- Holds a sensor magnet on the end of a motor shaft, so that a chip can read the shaft's angle.
- Shaft: steel, 15 mm outside, with a bore of 8 mm that is open at the end. Datum: the shaft's end face.
- Magnet: disc 6 mm in diameter and 2.5 mm thick, magnetised across its diameter. It must be centred on the axis.
- Sensor board: its face is 4 mm beyond the shaft's end. The chip needs the magnet's free face 3 mm from the board.
- Around the shaft's end is a fixed bore of 16.5 mm.
- Turns at up to 190 rpm, indoors, with no outside load.
- The holder's material must not short-circuit the magnet's field.
- 80 a year.

Centring and the distance to the chip matter here; strength doesn't. Aluminium is non-magnetic and turns easily, so the holder is a small plug of 6061.

The stem is 7.94 mm in diameter and 8 mm long. That leaves 0.06 mm in the 8 mm bore for adhesive, and a chamfer of 0.4 mm starts it. A head 11 mm across and 1 mm thick seats on the shaft's end face. It sets the magnet's face 1 mm beyond the shaft and so 3 mm from the board. It also clears the 16.5 mm bore by 2.75 mm all round.

The magnet's pocket is 6.1 mm wide and 2.5 mm deep, so the magnet lies flush. The pocket runs 1.5 mm into the stem and leaves a wall of 0.9 mm there, which is enough for a bonded joint without load. The steel shaft surrounds that part of the magnet, so the field at the chip has to be measured. It is sunk with the stem held in a collet, to keep both on one axis.

CAD program (CadQuery, mm):

```python
"""Magnet holder. A plug for the motor's hollow shaft, with the sensor magnet in its face"""

import cadquery as cq

SHAFT_BORE = 8
MAGNET_D, MAGNET_H, HOLDER_D, HOLDER_HEAD, HOLDER_STEM = 6, 2.5, 11, 1, 8

holder = (
    cq.Workplane("XY")
    .circle(SHAFT_BORE / 2 - 0.03)
    .extrude(HOLDER_STEM)
    .faces(">Z")
    .edges()
    .chamfer(0.4)
)
holder = holder.union(cq.Workplane("XY").circle(HOLDER_D / 2).extrude(-HOLDER_HEAD))
holder = holder.cut(
    cq.Workplane("XY", origin=(0, 0, -HOLDER_HEAD))
    .circle(MAGNET_D / 2 + 0.05)
    .extrude(MAGNET_H)
)

result = holder
```
